- Mounting plate for a panel board's whole interior, about 6 kg. 3,000 a year.
- Datum: x from the box's centreline, y from its bottom edge.
- Box: front opening 228 wide; M4 pillars 4.8 high at (±70, 86), (-17, 599), (25, 599). Wall screws at (±97.5, 37.5) and (±97.5, 615) stay reachable.
- M4 screws from the front: main rail (-8.5 and 16.5, 552.5); earth bars (±38.5 and ±82.5, 501.5); bus caps (±25.5, 80 and 498); clips (±97, 109 to 469 every 36) and (4, 598).
- Two rails arrive loaded with breakers, which hide their fronts. Their M4 threads are at (±46.5, 164 and 414).
- Four cover standoffs have feet at x = ±94 to ±109, y = 74 and 580.
- Handles take 20 N, and screwdrivers press on the terminals.
- Earth faults of 6 kA pass from the earth bars to the box.

Most of this plate's work is holding threads. It has 36 of M4, three of them spare along the foot. Each is tapped in a drawn collar, 2.7 mm long with the sheet, for almost four turns; 1.5 mm sheet alone gives two.

DC01 suits the collars, and steel carries fault current on to the box. The plate is punched and then powder-coated, with bare patches under the earth bars and the fixing screws' heads.

At 226 mm wide it passes the box's opening with 1 mm on each side. It ends 9 to 10.5 mm short of the wall screws' centres, so their heads stay in reach.

The breaker rails are screwed on from behind through four 4.5 mm holes. The 4.8 mm gap to the box has room for those heads, which are 3.1 mm high.

Ten dimples, 4.8 mm deep, stand on the box's back under the breakers. A push on a handle or terminal reaches the box through the nearest of them, so the plate bends far less than if only its four screws held it.

The part in build123d (millimetres):

```python
"""Pan, drawn about its own middle, which lies on the box's centreline, 327 mm above the box's bottom edge. Its back is on Z = 0, and Z points out of the box."""

import math
from types import SimpleNamespace
from typing import NamedTuple
from build123d import *

PLAY = 0.1
BOX_T = 1.2
M4 = 4
M4_CLEAR = 4.5
COLLAR_H = 1.2
PAN_W, PAN_H, PAN_Y = 226, 558, 327
PAN_T = 1.5
PAN_BACK = 6
PAN_HOLE = 5
PAN_REST_D = 8
PAN_FACE = PAN_BACK + PAN_T
SPARE_Y = 61
CLIP_X = 92.5
CLIP_SCREW = 4.5
MODULE, ROWS = 18, 11
BAY = 2 * MODULE
COLUMN_X, COLUMN_TOP, COLUMN_L = 46.5, 487, ROWS * BAY
COLUMN_Y = COLUMN_TOP - COLUMN_L / 2
MAIN_X, MAIN_Y = 4, 552.5
RAIL_H = 7.5
RAIL_PITCH = 25
RAIL_SCREW_YS = (-5 * RAIL_PITCH, 5 * RAIL_PITCH)
RAIL_FACE = PAN_FACE + RAIL_H
LINK_T = 4
FILM_T = 0.5
SHELL_H = 24
BUS_Z = PAN_FACE + FILM_T + SHELL_H
BLOCK_START = COLUMN_L / 2
BLOCK_SCREW_X = 25.5
BLOCK_SCREW_Y = 11
EARTH_X = 60.5
EARTH_Y = COLUMN_TOP + 10
EARTH_FIXINGS = (-22, 22)
EARTH_TIER = 9
CASE_L = 80
NOSE_L = 45
WALL = 1.2
SEAM_LAP_T = 1.1
RIVET_SINK = 1.3
POST = (11, 42)
OPEN_ANGLE = 15
CONTACT_TOP = 1.5
PIN = (3, 11.5)
SPRING_SEAT = (1, 6)
COIL_X, COIL_Y, COIL_BORE = -8.4, 34.5, 7.7
HORN_Y = 18.5
CORE_POCKET = (2.8, 4.7)
PLUNGER_STROKE = 2.4
RUNNER_HORN = (16.9, 19)
CHUTE_H = 13.9
CHUTE_Y = HORN_Y - PLAY - CHUTE_H
BIMETAL_X = 20.7


class Braid(NamedTuple):
    """A rope of bare, fine-stranded copper bunches, as it lies with the contacts open; a pole with two has the second as a mirror image."""
    bunches: int
    mm2: float
    free: float
    loop: tuple
    contact_weld: tuple  # X and Y, about the rocker's shaft
    fixed_weld: tuple  # Y and Z
    contact_out: tuple  # the way out of a weld: an angle in the pole's plane, and one out of it
    fixed_out: tuple
    mirrors: tuple = (1,)


MAIN_BOW = ((12.3, 22.4, -8.2),)
MAIN_BRAID = Braid(bunches=7, mm2=1.5, free=20.5, loop=MAIN_BOW, contact_weld=(-0.3, -10.5), fixed_weld=(11.5, -7.5), contact_out=(-75, -40), fixed_out=(105, -15), mirrors=(1, -1))


class Rating(NamedTuple):
    """Coil, bimetal and braid for one rated current."""
    amps: int
    wire: float
    turns: float
    pitch: float
    lead_hole: float
    bimetal_w: float
    braid: Braid

    @property
    def radius(self):
        return (COIL_BORE + self.wire) / 2

    @property
    def slope(self):
        return self.pitch / (2 * math.pi * self.radius)

    def lead_x(self, end, y):
        """Where the coil's rear (-1) or front (1) lead passes the height y."""
        return COIL_X + end * (self.turns * self.pitch / 2 + (COIL_Y - y) * self.slope)


C125 = Rating(125, wire=5, turns=1.5, pitch=5.2, lead_hole=5.4, bimetal_w=12, braid=MAIN_BRAID)


class Frame(SimpleNamespace):
    """The sizes of one kind of breaker, with those that follow from them; its current path suits its highest rating."""

    def __init__(self, **sizes):
        super().__init__(**sizes)
        self.floor = self.pole / 2 - WALL
        self.inside = 2 * self.floor - 4 * PLAY
        self.plate_y = BUS_Z - RAIL_FACE + self.feed_t / 2
        self.head_y = self.plate_y + self.plate_t + self.screw_l
        self.roof_y = self.head_y + self.head_h + 3 * PLAY
        self.cage_travel = self.cage_h - self.plate_t - 2 * PLAY  # the open cage's bends rest on the plate's edges
        self.cage_open = self.plate_y - self.cage_travel
        self.cheek = self.hub_r - 2 * PLAY
        self.pocket = self.cage_l / 2 + 0.25
        self.chamber = self.clamp_x - self.pocket - WALL
        self.post = (POST[0] + self.shift, POST[1])
        self.seat = (self.post[0] + SPRING_SEAT[0], self.post[1] + SPRING_SEAT[1])
        self.spring.fitted = NOSE_L / 2 - WALL - SEAM_LAP_T - self.seat[0]
        self.contact_seat = CONTACT_TOP - self.contact_t - PLAY
        self.crank_pin = polar(self.crank_r, self.crank, self.hub)
        self.pin = turned(PIN, OPEN_ANGLE, self.post)
        self.rod_eye = polar(math.dist(PIN, self.eye), heading(PIN, self.eye) + OPEN_ANGLE - self.lift, self.pin)
        self.rod_l = math.dist(self.crank_pin, self.rod_eye)
        self.yoke_top = COIL_Y + COIL_BORE / 2 + self.rating.wire + 3 * PLAY + self.yoke_t
        self.plunger_spring.fitted = CORE_POCKET[1] + PLUNGER_STROKE
        self.leg_back = BIMETAL_X + self.shift + self.runner_t
        self.ear_x = RUNNER_HORN[0] + self.shift - self.runner_t / 2
        self.runner_y = CHUTE_Y - PLAY - self.runner_t
        self.rivet_grip = round(2 * (self.pole - RIVET_SINK), 1)

    def beside_clamp(self, side, width):
        """The Z of one edge of something that is centred on the clamps."""
        return self.clamp_z + side * width / 2


def polar(radius, angle, centre=(0, 0)):
    return (centre[0] + radius * math.cos(math.radians(angle)), centre[1] + radius * math.sin(math.radians(angle)))


def heading(start, end):
    return math.degrees(math.atan2(end[1] - start[1], end[0] - start[0]))


def turned(point, angle, centre=(0, 0)):
    return polar(math.hypot(*point), heading((0, 0), point) + angle, centre)


MAIN = Frame(
    name="Main", rating=C125, pole=27, clamp_x=30.5, clamp_z=-MAIN_X, access=6.5, flag_x=9.5, flag_z=(-11, -7),
    hub=(-11, 55), hub_r=8.5, hub_w=11.6, grip=127, grip_r=14.5, way=-1,
    back_wall=2.2, back_skin=1.15,
    catch_end=-1, shift=-2, crank=60, crank_r=5, stop=(170, 230), rod_z=7.9, eye=(-1, 9.8), eye_r=1.5, lift=8, pin_d=2, flag=(68, 101),
    screw_d=6, screw_l=16, screw_pitch=1, head_d=10.5, head_h=3.3, cage_t=1.6, cage_l=12, cage_w=12.6, cage_h=13.5, cage_collar=1.8,
    feed_t=LINK_T, plate_t=3, plate_w=12, contact_t=3, contact_back=2.2, weld_t=2.2,
    mouth=12, lead_margin=2.7, yoke_t=1.5, yoke_rear=-16.5, tip=(8, 5), runner_t=1, runner_w=14, setting_l=3, key_hole=3.4,
    spring=SimpleNamespace(wire=0.7, outer=4.6, coils=6, free=11.9),
    plunger_spring=SimpleNamespace(wire=0.35, outer=2.6, coils=8.5, free=9.4),
    rivets=((-21.2, 12), (10.5, 6.5), (-1.2, 48.1), (21.2, 31)),
)
BAY_YS = [COLUMN_Y + BAY * ((ROWS - 1) / 2 - row) for row in range(ROWS)]
CLIPS = [(side * CLIP_X, y, 90 - 90 * side) for y in BAY_YS for side in (-1, 1)] + [(MAIN_X, MAIN_Y + CASE_L / 2 + 1, 90)]
CLIP_SCREWS = [polar(CLIP_SCREW, angle, (x, y)) for x, y, angle in CLIPS]
BLOCK_SCREWS = [(side * BLOCK_SCREW_X, COLUMN_Y + end * (BLOCK_START + BLOCK_SCREW_Y)) for end in (-1, 1) for side in (-1, 1)]
SPARE_HOLES = [(x, SPARE_Y) for x in (-COLUMN_X, 0, COLUMN_X)]
RAIL_SCREWS = [(x, COLUMN_Y + y) for x in (-COLUMN_X, COLUMN_X) for y in RAIL_SCREW_YS]
MAIN_RAIL_SCREWS = [(MAIN_X + x, MAIN_Y) for x in (-RAIL_PITCH / 2, RAIL_PITCH / 2)]
PAN_SCREWS = [(-70, 86), (70, 86), (MAIN_X - 21, 599), (MAIN_X + 21, 599)]
PAN_RESTS = [(x, y) for x in (-COLUMN_X, COLUMN_X) for y in (BAY_YS[0], BAY_YS[3], BAY_YS[-4], BAY_YS[-1])]
PAN_RESTS += [(x, MAIN_Y - MAIN.clamp_x) for x in (-MAIN.pole / 2, MAIN.pole / 2)]
EARTH_SCREWS = [(bar + x, EARTH_Y + EARTH_TIER / 2) for bar in (-EARTH_X, EARTH_X) for x in EARTH_FIXINGS]
PAN_THREADS = CLIP_SCREWS + BLOCK_SCREWS + SPARE_HOLES + MAIN_RAIL_SCREWS + EARTH_SCREWS
UP = (Align.CENTER, Align.CENTER, Align.MIN)
CUT = Mode.SUBTRACT


def tapped_collars(places, thickness, thread=M4, height=COLLAR_H):
    """Extruded and tapped holes; each place lies on the face from which its collar rises."""
    with Locations(*places):
        Cylinder((thread + thickness) / 2, height, align=UP)
        Cylinder(thread / 2, 2 * (thickness + height), mode=CUT)


def embosses(places, top, height, thickness):
    """Round pads with walls at 45 degrees; each place lies on the face from which its pad rises."""
    with Locations(*places):
        Cone(top / 2 + height, top / 2, height, align=UP)
        with Locations((0, 0, -thickness)):
            Cone(top / 2 + height, top / 2, height, align=UP, mode=CUT)


def facing_back(x, y, z):
    return Location((x, y, z), (180, 0, 0))


with BuildPart() as pan:
    Box(PAN_W, PAN_H, PAN_T, align=UP)
    tapped_collars([facing_back(x, y - PAN_Y, 0) for x, y in PAN_THREADS], PAN_T)
    embosses([facing_back(x, y - PAN_Y, 0) for x, y in PAN_RESTS], PAN_REST_D, PAN_BACK - BOX_T, PAN_T)  # they stand on the box's back, under the breakers
    with Locations(*[(x, y - PAN_Y) for x, y in PAN_SCREWS]):
        Hole(PAN_HOLE / 2)
    with Locations(*[(x, y - PAN_Y) for x, y in RAIL_SCREWS]):
        Hole(M4_CLEAR / 2)

result = pan.part
```
